One of two sliding fingers of a small robot gripper. Datum: the crank's shaft as z, the body's top face at z = 0, y along the travel, jaw shut (mm).

- It slides on a greased ABS wall, 32.5 long to each side of the shaft, face at x = -13. The wall has a rail to x = -11 and z = 1.2, and a tongue to x = -11.6 between z = -16 and -14.4.
- A link moves it by a 3 mm pin at (6, 9). The link's underside is at z = 2.8. The pin's 4 mm head fills z = 0.4 to 1.1.
- A 3 mm pad, 26 x 20, centred at x = -29 and z = -7.55, meets its partner at y = 0.
- Travel: 16.5 open, 1.5 past shut. An 8.8 mm hub turns on the shaft.
- A servo's side lies at x = -10, below the top face.
- Two ears stand up from the body behind x = 10.2, from 26 to 32 to each side of the shaft.
- With the jaw 12 open the link pulls with 9.5 N. At least 5 N must reach the pad at a friction of 0.15. At stall the link gives 45 N.
- 1,000 a year.

Link and pad act on opposite sides of the guide, 19 and 16 mm from it, so the jaw tries to cock. The link also pulls 9.5 mm above the pad's middle, so the jaw tries to tilt as well. Guide length decides how much force gets through. I make it 28 mm. At 12 mm open it reaches from 15 to 43 mm from the shaft, so I ask the body's designer to lengthen the wall, with its rail and tongue, from 32.5 to 43 mm on each side. All of the guide is then still on it. With P at the pad, friction takes 2 x 0.15 x ((19 + 9.5) x 9.5 + 16 x P) / 28 of the link's 9.5 N, which leaves P = 5.6 N. That meets the 5 N, but by a small margin, which has to be tested. On a wall of 32.5 mm only 17.5 mm of the guide would bear, and 3.8 N would reach the pad, 1.2 N too little. A finger with a plain 12.5 mm root would pass only 2.2 N. To save bulk, only a runner at the far lower corner has the full length.

PA6 slides well on greased ABS, and moulding gives the hooks round rail and tongue, with 0.1 mm play at the pad's end, which the draft widens to 0.34 mm at the outer end. The finger is hollow toward the outside, with 1.6 mm walls, and tapers to 3.5 mm at the tip.

A plate 2.5 mm thick reaches over the body to the link's pin. A groove beneath it, 4.3 mm wide, takes the pin's head and runs out along the mould's draw. A notch of 5 mm radius clears the crank's hub when the jaw presses past shut.

The part in build123d (millimetres):

```python
"""Upper jaw."""

from build123d import *

SERVO_W = 20
GUIDE_X, GUIDE_DEPTH, RAIL_W, RAIL_H, TONGUE_W, TONGUE_H = -13, 16, 2, 1.2, 1.4, 1.6
HUB_PLAY = 0.3
JAW_DRAFT = 0.5
INSIDE_R = 0.6
JAW_TIP, JAW_KNEE = -42, -19
JAW_TIP_H, JAW_ROOT_H, JAW_WALL, JAW_FACE, JAW_PLAY = 3.5, 12.5, 1.6, 2.6, 0.1
JAW_FAR = -GUIDE_DEPTH - JAW_PLAY - JAW_WALL
GUIDE_L, RUNNER_ROOT, RUNNER_TIP = 28, 8, 3.5  # a runner on its far corner lengthens each jaw's guide
JAW_PIN_X, JAW_PIN_Y, JAW_PIN_EDGE, JAW_NOTCH_R = 6, 9, 3.7, 5
PAD_T = 3
PIN_L = 2.2
PIN_HOLE = 3.2
STAKE_H = 0.7
STAKE_PLAY = 0.1
STAKE_POCKET = 4.3
JAW_GROOVE_Z = JAW_FACE - PIN_L + STAKE_H + STAKE_PLAY  # roof of the groove for the head under a jaw's plate
LEAD_IN = 0.4  # chamfer of holes and hubs that take a part
UP = (Align.CENTER, Align.CENTER, Align.MIN)
DOWN = (Align.CENTER, Align.CENTER, Align.MAX)


def mouth(diameter):
    """The lead-in of a hole that runs along +z from z = 0."""
    with BuildPart() as cone:
        Cone(diameter / 2 + LEAD_IN, diameter / 2 - LEAD_IN, 2 * LEAD_IN, align=UP)
    return cone.part


def hub_notch():
    """Room in a jaw's plate for the drive disc's hub, with the pads squeezed to half.."""
    with BuildPart() as notch:
        with Locations((0, PAD_T / 2, JAW_PLAY)):
            Cylinder(JAW_NOTCH_R, JAW_FACE - JAW_PLAY, align=UP)
    return notch.part


def jaw_pin_hole(pin_x):
    """The hole for the link's pin.."""
    with BuildPart() as hole:
        with Locations((pin_x, JAW_PIN_Y, JAW_FACE)):
            Cylinder(PIN_HOLE / 2, JAW_FACE - JAW_GROOVE_Z, align=DOWN)
            add(mouth(PIN_HOLE), rotation=(180, 0, 0))
    return hole.part


def jaw(pin_x):
    """Drawn shut, in the gripper's frame, on the +y side. It hooks round the body's front wall and is hollow toward the outside."""
    guide, rail, tongue = GUIDE_X - JAW_PLAY, GUIDE_X + RAIL_W + JAW_PLAY, GUIDE_X + TONGUE_W + JAW_PLAY
    hook, back = -SERVO_W / 2 - HUB_PLAY, pin_x + JAW_PIN_EDGE
    root, top, end = Plane.XZ.offset(-PAD_T), PAD_T + JAW_ROOT_H, PAD_T + GUIDE_L
    with BuildPart() as finger:
        with BuildSketch(root):
            Polygon(
                (JAW_TIP, JAW_FAR), (hook, JAW_FAR), (hook, TONGUE_H - GUIDE_DEPTH - JAW_PLAY), (tongue, TONGUE_H - GUIDE_DEPTH - JAW_PLAY),
                (tongue, -GUIDE_DEPTH - JAW_PLAY), (guide, -GUIDE_DEPTH - JAW_PLAY), (guide, RAIL_H + JAW_PLAY), (rail, RAIL_H + JAW_PLAY),
                (rail, JAW_PLAY), (back, JAW_PLAY), (back, JAW_FACE), (JAW_TIP, JAW_FACE), align=None)
        extrude(amount=-GUIDE_L, taper=JAW_DRAFT)
        # The hollow of the finger
        with BuildSketch(root.offset(-GUIDE_L)):
            with Locations(((JAW_TIP + guide) / 2, (JAW_FAR + JAW_FACE) / 2)):
                RectangleRounded(guide - JAW_TIP - 2 * JAW_WALL, JAW_FACE - JAW_FAR - 2 * JAW_WALL, 1)
        extrude(amount=GUIDE_L - JAW_WALL, taper=JAW_DRAFT, mode=Mode.SUBTRACT)
        fillet(finger.edges(Select.LAST).group_by(Axis.Y)[0], INSIDE_R)
        # The taper toward the tip
        with BuildSketch():
            Polygon((JAW_TIP, PAD_T + JAW_TIP_H), (JAW_KNEE, top), (guide - RUNNER_TIP, end), (JAW_TIP, end), align=None)
        extrude(amount=JAW_FAR, both=True, mode=Mode.SUBTRACT)
        # Past the finger, the far corner runs on along the wall and under the tongue
        with BuildSketch(Plane.YZ):
            Polygon((top, JAW_FAR + RUNNER_ROOT), (end, JAW_FAR + RUNNER_TIP), (end, JAW_FACE), (top, JAW_FACE), align=None)
        extrude(amount=JAW_TIP, both=True, mode=Mode.SUBTRACT)
        # A groove under the plate takes the staked head of the link's pin; it runs out along the draw
        with BuildSketch(Plane.XZ.offset(STAKE_POCKET / 2 - JAW_PIN_Y)):
            with Locations((pin_x, JAW_GROOVE_Z)):
                Rectangle(STAKE_POCKET, JAW_GROOVE_Z, align=(Align.CENTER, Align.MAX))
        extrude(amount=-JAW_ROOT_H, taper=-JAW_DRAFT, mode=Mode.SUBTRACT)
        add(hub_notch(), mode=Mode.SUBTRACT)
        add(jaw_pin_hole(pin_x), mode=Mode.SUBTRACT)
    return finger.part


with BuildPart() as upper:
    add(jaw(JAW_PIN_X))

result = upper.part
```
